A spraying drone carries its battery on top of the hub, and this part is the platform under it. Take the platform's centre as datum, x across the battery and y along it.

The battery is a stiff box, 190 mm in x, 256 in y and 86 high, of 4.2 kg. It rests on two foam strips, 24 × 220 mm, at x = ±75. Four posts with tapped M4 tops stand at (±45, ±128) and hold the platform 12 mm above the hub. A 25 mm webbing strap runs round battery and platform along y, at x = 0. Four corner stops are held from below by 3.5 mm tapping screws at (±69.5, ±132.25) and (±99.25, ±102.5).

Two masts, 16 mm thick, rise at (86, 154) and (−70, −154). A hard landing presses the battery down with about 250 N. Sixty a year, used outdoors in chemical mist.

This is a flat platform with holes, so I rout it from 3 mm phenolic laminate, which is light, does not corrode and does not conduct under a battery.

At worst the foam strips spread the 250 N evenly along their length, which bends the sheet's middle with 125 N × (128 − 55) mm = 9.1 N m. Four windows of 46 × 100 mm save weight and still leave 118 mm of width. The stress there is about 51 MPa, roughly half of what the laminate bears. The windows end 4 mm short of the foam strips.

The outline of 210 × 280 mm takes in all the stop screws and passes the masts with 6 mm to spare. The strap slots are 31 × 4 mm and start level with the battery's ends, so the webbing pulls straight down. The post holes are 4.5 mm and the stop holes 3.8 mm, both clearance sizes.

CAD program (CadQuery, mm):

```python
"""Battery tray."""

import cadquery as cq

CLEAR = {3: 3.4, 4: 4.5, 5: 5.5, 6: 6.6}
PLATE_T = 3
TAPPING_CLEAR = 3.8
BATTERY = (190, 256, 86)
TRAY = (210, 280)
TRAY_POSTS = (90, 256)
TRAY_WINDOW = (46, 100)
TRAY_WINDOW_PITCH = (72, 116)
STRAP_SLOT = (31, 4)
STOP_PLAY = 0.5
STOP_SCREWS = [(-26, 3.75), (3.75, -26)]
QUADRANTS = [(1, 1), (-1, 1), (-1, -1), (1, -1)]


def grid(pitch, x=0, y=0):
    """The four corners of a rectangle about (x, y)."""
    return [(x + i * pitch[0] / 2, y + j * pitch[1] / 2) for i, j in QUADRANTS]


def point(frame, x=0, y=0, z=0):
    return [round(v, 3) for v in (frame * cq.Location((x, y, z))).toTuple()[0]]


STOP_FRAMES = [
    cq.Location((x, y, 0), (0, 0, 1), 90 * k)
    for k, (x, y) in enumerate(grid([v + 2 * STOP_PLAY for v in BATTERY[:2]]))
]
STOP_HOLES = [tuple(point(f, *p)[:2]) for f in STOP_FRAMES for p in STOP_SCREWS]

windows = (
    cq.Workplane("XY")
    .pushPoints(grid(TRAY_WINDOW_PITCH))
    .rect(*TRAY_WINDOW)
    .extrude(PLATE_T)
    .edges("|Z")
    .fillet(8)
)

result = (
    cq.Workplane("XY")
    .rect(*TRAY)
    .extrude(PLATE_T)
    .edges("|Z")
    .fillet(5)
    .cut(windows)
    .faces(">Z")
    .workplane(origin=(0, 0, PLATE_T))
    .rarray(1, BATTERY[1] + STRAP_SLOT[1], 1, 2)
    .slot2D(*STRAP_SLOT)
    .cutThruAll()
    .faces(">Z")
    .workplane(origin=(0, 0, PLATE_T))
    .pushPoints(grid(TRAY_POSTS))
    .hole(CLEAR[4])
    .faces(">Z")
    .workplane(origin=(0, 0, PLATE_T))
    .pushPoints(STOP_HOLES)
    .hole(TAPPING_CLEAR)
)
```
